The working tip of a hand rivet gun, for 4.8 mm rivets with 2.8 mm mandrels, has two jobs. In front it backs the rivet's flange against 4 kN. At the rear it parts the jaws when the tool opens. The datum is the aluminium nose's front face, flat to 12.5 mm across, with an M7 × 0.75 thread running 9.5 mm deep and a 7.6 mm countersink.

With the tool open, the jaws' case has its 5.8 mm mouth at 9.5 mm depth. The closed jaws would stand with their fronts at 7.3 mm, leaving 1.1 mm between them, with a 90° countersink whose rim is 2.1 mm from the axis. They retreat along a 12° slope and must end up 3.2 mm apart. Users change the tip with a 10 mm ring wrench. It rubs on hard steel at every stroke, outdoors. 50,000 a year.

The length follows from the jaws. To part by 2.1 mm, each moves 1.05 mm out and 1.05 / tan 12° = 4.9 mm back, so their fronts stand at 12.2 mm. The tip must reach 1.35 mm into their countersink, which makes 13.6 mm under the head. A shorter tip would leave the jaws too close for the mandrel, and a longer one would waste stroke.

The tip is a 90° cone on a 4.8 mm neck, which clears the case's 5.8 mm mouth. The bore is 3.2 mm, 0.4 mm over the mandrel.

The head is a 10 mm hexagon, 5.5 mm high, and takes the pull on its underside: about 4000 / 40 = 100 MPa on the aluminium. The thread ends at 8 mm, with a relief under the head so that it seats flat. The piece is turned from 16MnCr5 hexagon bar, case-hardened against the jaws' rubbing and nickel plated.

CAD program (FreeCAD, mm):

```python
"""Nosepiece 48."""

from math import cos, radians, sin, tan
import FreeCAD as App
import Part
from FreeCAD import Vector

NOSE_TIP = -45
BORE_FLOOR = -35.5
HEX, HEX_H, HEX_CHAMFER = 10, 5.5, 1.4
NOSEPIECES = {4.8: 3.2, 4.0: 2.6, 3.2: 2.2, 2.4: 1.7}  # ISO 15977 rivet size: bore
THREAD_D = 7
THREAD_END = 8
RELIEF_D = 5.9
RELIEF_L = 1.4
TIP_D, TIP_LAND = 4.8, 0.2  # the tip is a cone of 90 degrees
CONE = 12
SLOPE = tan(radians(CONE))
JAW_OUT = 2.2
JAW_SHUT = 1.1
JAW_LIP = 2.1


def turned(profile):
    """A solid about z from its (radius, z) profile."""
    points = [Vector(r, 0, z) for r, z in profile]
    face = Part.Face(Part.makePolygon(points + points[:1]))
    return face.revolve(Vector(0, 0, 0), Vector(0, 0, 1), 360)


def nosepiece_length(size):
    """From under the head to the tip: so long that the open lever parts the jaws just to the nosepiece's bore."""
    spread = (NOSEPIECES[size] - JAW_SHUT) / 2
    jaw_front = BORE_FLOOR - NOSE_TIP - JAW_OUT + spread / SLOPE
    return jaw_front + JAW_LIP + spread - NOSEPIECES[size] / 2 - TIP_LAND


def nosepiece_profile(size):
    """(radius, z) from the face to the tip; the head's underside is z = 0."""
    r, root, corner = THREAD_D / 2, RELIEF_D / 2, HEX / 2 / cos(radians(30))
    neck, land, length = TIP_D / 2, NOSEPIECES[size] / 2 + TIP_LAND, nosepiece_length(size)
    past = 1  # the head's chamfers run on past the corners of the hexagon
    rise = past * HEX_CHAMFER / (corner - 4)
    return [(4, -HEX_H), (corner + past, HEX_CHAMFER - HEX_H + rise), (corner + past, -0.3 - past), (corner - 0.3, 0), (root, 0), (root, RELIEF_L - r + root), (r, RELIEF_L),
            (r, THREAD_END - r + root), (root, THREAD_END), (neck + 0.4, THREAD_END), (neck, THREAD_END + 0.4), (neck, length - neck + land), (land, length)]


size = 4.8

bore, length = NOSEPIECES[size], nosepiece_length(size)
corner = HEX / 2 / cos(radians(30))
corners = [Vector(corner * cos(radians(60 * i)), corner * sin(radians(60 * i)), -length) for i in range(6)]
hexagon = Part.Face(Part.makePolygon(corners + corners[:1])).extrude(Vector(0, 0, 2 * length))
nosepiece = turned([(bore / 2, -HEX_H), *nosepiece_profile(size), (bore / 2, length)]).common(hexagon)

result = nosepiece
Part.show(result)
```
